Design the fixed body of a drone's propeller motor, which also houses its speed controller. Datum: the motor's axis, z up from the underside, x outward along the arm.
- Two 6902 bearings (15 x 28 x 7), lower faces at z 19.5 and 43.5, with 17 mm spacers between their inner and their outer rings. Thrust pulls them up with 265 N.
- A stator of 36 mm bore, z 27.5 to 47.5, is bonded on; 11 N m.
- The rotor, 104 mm across, turns with its lower edge at z 22.5. Inside, it leaves room up to z 59; its 20 mm hub comes down to the upper bearing.
- The controller is potted, with sealed sockets. It is 40 wide and 12 high, from x -71 to 30, with capacitors 24 high at x -66. It goes in from below, bonded on an aluminium cover plate, and must lose its heat.
- The stator's plug, 8 x 24 mm, reaches down into the controller's socket, which stands 16 high, at x -38.
- M3 screws from below: x ±35, y ±26.5, and x -78, y ±25.
- Spray and dust outside; 8,000 a year.

The part is a thin tray, a bearing tower and a heat sink in one. Die-cast A380 gives all three in a shot, and 8,000 a year carries the die. Only the bearing bore and its groove, the stator's seat and the threads are machined.

The tray is 130 x 62 mm and open below. Its top lies at z 18.5, 4 mm under the rotor. Beyond the rotor's edge a hump rises to z 30.5 over the capacitors. Five grooves along each side, formed by slides, and low fins on the hump add cooling surface. The controller stands 4.5 mm clear of the tray's ceiling, so its heat comes into the casting through the cover plate and the rim.

The tower's bore is 28.01 mm, so the outer rings slide in. It ends in a shoulder of 24 mm bore that takes the 265 N of thrust, and a circlip groove below keeps the bearings in. Outside, the tower is 35.95 mm for the stator, with a step at z 27.5 to seat it. The bond carries 11 N m at about 0.3 MPa.

A 26 x 9.5 mm slot, which its draft narrows to 25.3 x 8.8 mm, passes the stator's plug. Spray can get in round the plug; the potting and the sealed sockets keep it from the controller's circuits. Paint protects the outside.

The model, in CadQuery:

```python
"""Motor base. A die casting: a tray for the controller, open below, under the stator's tower.
Here z counts from the axis of the arm's tube, so the underside, the brief's zero, is at z 24.5."""

import math
import cadquery as cq

LEAD_IN = 0.5
PITCH = {3: 0.5}
CLAMP_TOP = 23
PLATE_T = 1.5
BASE_X, BASE_W, BASE_LOW, BASE_TOP, HUMP_TOP = (-84, 46), 62, CLAMP_TOP + PLATE_T, 43, 55
HUMP_END, HUMP_BOSS = -56, (-54, 26)
PHASE_SLOT = (-38, 9.5, 26)
BASE_SCREWS = [(x, y) for x in (-35, 35) for y in (-26.5, 26.5)]
PLATE_SCREWS = [(-78, -25), (-78, 25)]
STATOR_D = 96
STATOR_Z = (52, 72)
STATOR_BORE = 36
BEARING_D = 28
BEARING_W = 7
BEARING_Z = (44, 68)
TOWER_TOP = 77.5
CLIP_GROOVE = (29.4, 1.3)
SIDES = (-1, 1)


def pairs(points):
    """Each (x, y) and its twin across the middle plane."""
    return [(x, side * y) for x, y in points for side in SIDES]


def level(z, up=True):
    """A workplane at height z that faces up or down."""
    return cq.Workplane(cq.Plane((0, 0, z), (1, 0, 0), (0, 0, 1 if up else -1)))


def oblong(x0, x1, width, radius, start, end, draft):
    """A rounded block from start to end, narrowing by the draft."""
    sketch = cq.Sketch().rect(x1 - x0, width).vertices().fillet(radius)
    return (
        level(start, end > start)
        .center((x0 + x1) / 2, 0)
        .placeSketch(sketch)
        .extrude(abs(end - start), taper=draft)
    )


def peg(d, start, end, draft, at=((0, 0),)):
    """Round drafted bosses or holes, d across at start."""
    length, toward = abs(end - start), cq.Vector(0, 0, 1 if end > start else -1)
    far = d / 2 - length * math.tan(math.radians(draft))
    return cq.Workplane("XY").newObject(
        [cq.Solid.makeCone(d / 2, far, length, cq.Vector(x, y, start), toward) for x, y in at]
    )


RIB_FIELD, RIB_FLOOR = (-74, 36), BASE_W / 2 - 1.2
BEARING_SHOULDER, BEARING_BORE, STATOR_SEAT = BEARING_Z[1] + BEARING_W, BEARING_D + 0.01, STATOR_BORE - 0.05  # H7 for the outer rings, which stand still

(x0, x1), half = BASE_X, BASE_W / 2

# Tray, hump and its fins
base = oblong(x0, x1, BASE_W, 8, BASE_TOP, BASE_LOW, 1.2)
base = base.union(oblong(x0, HUMP_END, BASE_W, 8, BASE_TOP, HUMP_TOP, 3))
fins = (
    level(HUMP_TOP - 0.5)
    .center((x0 + HUMP_END) / 2, 0)
    .rarray(1, 6, 1, 9)
    .rect(18, 2.2)
    .extrude(2, taper=5)
)
base = base.union(fins)
base = base.union(peg(7, BASE_TOP, BASE_TOP + 7, 3, pairs([HUMP_BOSS])))
base = base.cut(peg(3, BASE_TOP + 7, BASE_TOP + 2, 4, pairs([HUMP_BOSS])))

# Stator's tower
base = base.union(peg(STATOR_D - 6, BASE_TOP, BASE_TOP + 2.5, 3))
base = base.union(peg(STATOR_BORE + 4, BASE_TOP, STATOR_Z[0], 2))
seat = (
    level(STATOR_Z[0])
    .circle(STATOR_SEAT / 2)
    .extrude(TOWER_TOP - STATOR_Z[0])
    .faces(">Z")
    .chamfer(LEAD_IN)
)
base = base.union(seat)

# Slot for the phase wires
phase_slot = (
    level(BASE_TOP + 3, up=False)
    .center(PHASE_SLOT[0], 0)
    .slot2D(PHASE_SLOT[2], PHASE_SLOT[1], 90)
    .extrude(6, taper=4)
)
base = base.cut(phase_slot)

# Hollow of the tray, with the screw posts left standing
hollow = (
    oblong(x0 + 3, x1 - 3, BASE_W - 6.8, 5, BASE_LOW, BASE_TOP - 2, 2.5)
    .union(oblong(x0 + 4.5, HUMP_END - 3.5, BASE_W - 10, 4, BASE_TOP - 2, HUMP_TOP - 2.5, 3))
    .cut(peg(8.6, BASE_TOP, BASE_LOW, 2.2, BASE_SCREWS))
    .cut(peg(8.4, HUMP_TOP, BASE_LOW, 1.5, PLATE_SCREWS))
)
base = base.cut(hollow)

# Grooves between the ribs on both flanks
grooves = (
    cq.Workplane("XZ", origin=(sum(RIB_FIELD) / 2, half + 0.1, 34))
    .rarray(1, 3, 1, 5)
    .rect(RIB_FIELD[1] - RIB_FIELD[0], 1.8)
    .extrude(half + 0.1 - RIB_FLOOR, taper=8)
)
base = base.cut(grooves).cut(grooves.mirror("XZ"))

# Bearing bore, its lead-in and the clip's groove
base = base.cut(level(BASE_TOP - 3).circle(BEARING_BORE / 2).extrude(BEARING_SHOULDER - BASE_TOP + 3))
base = base.cut(peg(24, BEARING_SHOULDER - 1, TOWER_TOP + 1, 3))
base = base.cut(peg(BEARING_D + 2 * LEAD_IN, BASE_TOP - 2, BASE_TOP - 2 + 2 * LEAD_IN, 45))
base = base.cut(level(BEARING_Z[0] - CLIP_GROOVE[1]).circle(CLIP_GROOVE[0] / 2).extrude(CLIP_GROOVE[1]))

# Tapped M3 holes from below
d, depth, thread = 3, 12, 9.5  # thread: how deep it is tapped
core = (d - PITCH[d]) / 2
hole = (
    cq.Workplane("XZ")
    .polyline([(0, 0), (d / 2, 0), (d / 2, thread), (core, thread), (core, depth), (0, depth + 0.6 * core)])
    .close()
    .revolve(360, (0, 0, 0), (0, 1, 0))
)
for x, y in BASE_SCREWS + PLATE_SCREWS:
    base = base.cut(hole.translate((x, y, BASE_LOW)))

result = base
```
